A dual gripper changer doesn't fit our robot's tool flange directly. Design the piece between them.

Datum is the flange's front face and axis. The flange follows ISO 9409-1-50-4-M6: four M6 threads, 10 mm deep, on a 50 mm circle at 45, 135, 225 and 315°, a 31.5 H7 recess 6 mm deep, and a 6 H7 pin hole on the same circle at 0°. A bought diamond pin with a 6 m6 shank, 7 mm long, will set the angle.

The changer has a flat round foot of 71 mm diameter with a 31.47 mm pilot, 3 mm long. Its four M5x16 screws pass through 8 mm of foot at x = ±29, y = ±7 mm. A camera housing stands 52 mm from the axis.

The tooling and its load weigh 4 kg, this piece included, with the centre up to 150 mm out; allow twice gravity. Make 1,000 a year.

Two bolt patterns and two centring fits on one axis call for a turned disc, here in anodised 6061-T6 with the holes drilled afterwards.

It is 75 mm in diameter, so the changer's foot is supported out to its rim and 14.5 mm remain to the camera housing. It is 24 mm thick.

A pilot of 31.47 mm, 4 mm long, centres it in the flange. The diamond pin is pressed into a 5.98 mm hole and only fixes the angle, so pilot and pin don't fight each other. On the other side a 31.5 mm bore takes the changer's pilot. It goes 20 mm deep and saves about 40 g of payload.

The M6 heads sit in 11 mm counterbores on 8 mm of metal, so M6x16 screws get 8 mm of thread. The load's 12 N m pull the worst one with 2 × 12 / (4 × 0.025) = 240 N. The M5 threads are 10 mm deep for 8 mm of screw.

The part in FreeCAD (millimetres):

```python
"""Tool adapter."""

import math

import FreeCAD as App
import Part
from FreeCAD import Vector

SLIP = 0.015
PRESS = 0.01
LEAD_IN = 0.5
PITCH = {3: 0.5, 4: 0.7, 5: 0.8, 6: 1}
CLEAR = {3: 3.4, 4: 4.5, 5: 5.5, 6: 6.6, 10: 11}
ISO_RECESS = 15.75
ISO_CIRCLE = 25
ISO_PIN = 6
ISO_ANGLES = (45, 135, 225, 315)
ADAPTER_R, ADAPTER_THICK, ADAPTER_SEAT = 37.5, 24, 8
CHANGER_SCREWS = tuple((x, y) for x in (-29, 29) for y in (-7, 7))
UP, DOWN = Vector(0, 0, 1), Vector(0, 0, -1)


def radial(r, angle):
    return (r * math.cos(math.radians(angle)), r * math.sin(math.radians(angle)))


def circle(r, angles):
    return [radial(r, a) for a in angles]


def chamfered(points):
    """A closed outline of (r, z); a third number breaks that corner."""
    out = []
    for before, here, after in zip(points[-1:] + points[:-1], points, points[1:] + points[:1]):
        if len(here) == 2:
            out.append(here)
            continue
        for other in (before, after):
            share = here[2] / math.dist(here[:2], other[:2])
            out.append((here[0] + (other[0] - here[0]) * share, here[1] + (other[1] - here[1]) * share))
    return out


def spin(points):
    """Revolves an outline about z."""
    corners = [Vector(r, 0, z) for r, z in chamfered(points)]
    section = Part.Face(Part.makePolygon(corners + corners[:1]))
    return section.revolve(Vector(0, 0, 0), Vector(0, 0, 1), 360)


def holes(z, places, d, depth, direction=DOWN):
    return [Part.makeCylinder(d / 2, depth, Vector(x, y, z), direction) for x, y in places]


def tapped(z, places, m, depth):
    """Blind threads, with the tap drill three pitches deeper."""
    return holes(z, places, m, depth) + holes(z, places, m - PITCH[m], depth + 3 * PITCH[m])


def adapter_profile():
    return [(0, -4), (ISO_RECESS - SLIP, -4, LEAD_IN), (ISO_RECESS - SLIP, 0), (ADAPTER_R, 0, LEAD_IN), (ADAPTER_R, ADAPTER_THICK, 1.5),
            (ISO_RECESS, ADAPTER_THICK, LEAD_IN), (ISO_RECESS, 4), (0, 4)]


top = ADAPTER_THICK
piece = spin(adapter_profile())
piece = piece.cut(holes(top, circle(ISO_CIRCLE, ISO_ANGLES), CLEAR[6], ADAPTER_THICK))
piece = piece.cut(holes(top, circle(ISO_CIRCLE, ISO_ANGLES), 11, ADAPTER_THICK - ADAPTER_SEAT))
piece = piece.cut(tapped(top, CHANGER_SCREWS, 5, 10))
piece = piece.cut(holes(0, [(ISO_CIRCLE, 0)], ISO_PIN - 2 * PRESS, 8, UP))

result = piece.removeSplitter()
Part.show(result)
```
